Upper plate of a round robot's chassis. Positions (x, y) in mm from the robot's axis; −x is the front.

- Sits on four frame bars, M6 at (±92, ±187).
- Locates four guide rods at (±45, ±144) by spigots of 9.98 diameter, 3.5 long, clamped by M6 screws and washers.
- Carries an upper unit of about 30 kg on four posts, M6 at (±105, ±170). Someone may push that unit from any side with 50 N, 950 above the plate.
- Below it hang two stop posts, M6 at (0, ±144); a computer, M3 at (−35 and 55, ±54); a lidar cradle, M4 at (−190 and −140, ±57); two sensor brackets, M4 at (±9, ±209).
- The lidar, 76 in diameter, looks out above the plate at (−165, 0).
- Cables pass at (−78, 130) in a grommet for a 30 hole.
- The cover round it has an opening of 225 radius.
- 300 a year.

The plate ties the frame together and passes the upper unit's load to the bars. Each post carries 74 N of weight. A push along x adds up to 113 N, one along y 70 N, and the worst, aslant between the two, 133 N. Together that is 207 N, 21 mm from the nearest bar screw, or 4.4 N m; on a 40 mm strip of 4 mm steel it makes about 41 MPa.

Strength would allow less, but 4 mm is needed for two other reasons. The rods' spigots are 3.5 mm long, so the plate must be thicker for the washers to clamp it. And the M3 and M4 screws of computer, lidar cradle and sensor brackets thread straight into it, with no nuts to reach.

It is a flat disc of 224 mm radius, 1 mm inside the cover's opening. Laser cutting makes the outline and all holes in one go, including an 80 mm opening that leaves 2 mm round the lidar. Only the rod holes are reamed to 10 mm, because they set the rods' pitch. Powder coating keeps off rust, with the fits masked.

CAD program (FreeCAD, mm):

```python
"""Top plate."""

import FreeCAD as App
import Part
from FreeCAD import Vector

BASE_R = 250
BEZEL_SLACK = 2
HORN_BACK = -11
CLEAR = {3: 3.4, 4: 4.5, 5: 5.5, 6: 6.6}
TOP_T, TOP_R = 4, 224
BAR_X = 92
BAR_Y = 198
BAR_HOLES = 22
SLOT_POST_X = 105
SLOT_POST_Y = 170
ROD_X = 45
ROD_Y = 144
ROD_SEAT = 10
RISER = (-78, 130)
GROMMET_HOLE = 30
SHEET_T = 2
COMPUTER_X = 10
COMPUTER_HOLES_X = 90
COMPUTER_HOLES_Y = 108
RANGER_NUT = 4
RANGER_BRACKET_FOOT = 30
RANGER_BRACKET_HOLES = 18
LIDAR_X = -165
LIDAR_WELL = 80
CRADLE_HOLES_X = 50
CRADLE_HOLES_Y = 114
RANGER_BRACKET_Y = BASE_R + HORN_BACK - BEZEL_SLACK - RANGER_NUT - SHEET_T
SIDES = (-1, 1)


def grid(dx, dy, at=(0, 0)):
    """Four points dx by dy apart: the left pair, then the right."""
    return [(at[0] + sx * dx / 2, at[1] + sy * dy / 2) for sy in SIDES for sx in SIDES]


RODS = grid(2 * ROD_X, 2 * ROD_Y)
BAR_INNER = grid(2 * BAR_X, 2 * BAR_Y - BAR_HOLES)
STOP_POSTS = [(0, s * ROD_Y) for s in SIDES]
SLOT_POSTS = grid(2 * SLOT_POST_X, 2 * SLOT_POST_Y)
COMPUTER_SCREWS = grid(COMPUTER_HOLES_X, COMPUTER_HOLES_Y, (COMPUTER_X, 0))
CRADLE_SCREWS = grid(CRADLE_HOLES_X, CRADLE_HOLES_Y, (LIDAR_X, 0))
RANGER_BRACKET_FEET = [(s * RANGER_BRACKET_HOLES / 2, 8 - RANGER_BRACKET_FOOT) for s in SIDES]  # on a sensor bracket, from its upright wall
BRACKET_SCREWS = [(x, s * (RANGER_BRACKET_Y + y)) for s in SIDES for x, y in RANGER_BRACKET_FEET]


def circles(points, d):
    """Cylinders for holes through the plate."""
    return [Part.makeCylinder(d / 2, TOP_T + 2, Vector(x, y, -1)) for x, y in points]


holes = circles([(LIDAR_X, 0)], LIDAR_WELL)
holes += circles([RISER], GROMMET_HOLE)
holes += circles(RODS, ROD_SEAT)
holes += circles(BAR_INNER + STOP_POSTS + SLOT_POSTS, CLEAR[6])
holes += circles(CRADLE_SCREWS + BRACKET_SCREWS, 4)
holes += circles(COMPUTER_SCREWS, 3)
plate = Part.makeCylinder(TOP_R, TOP_T).cut(holes)

result = plate
Part.show(result)
```
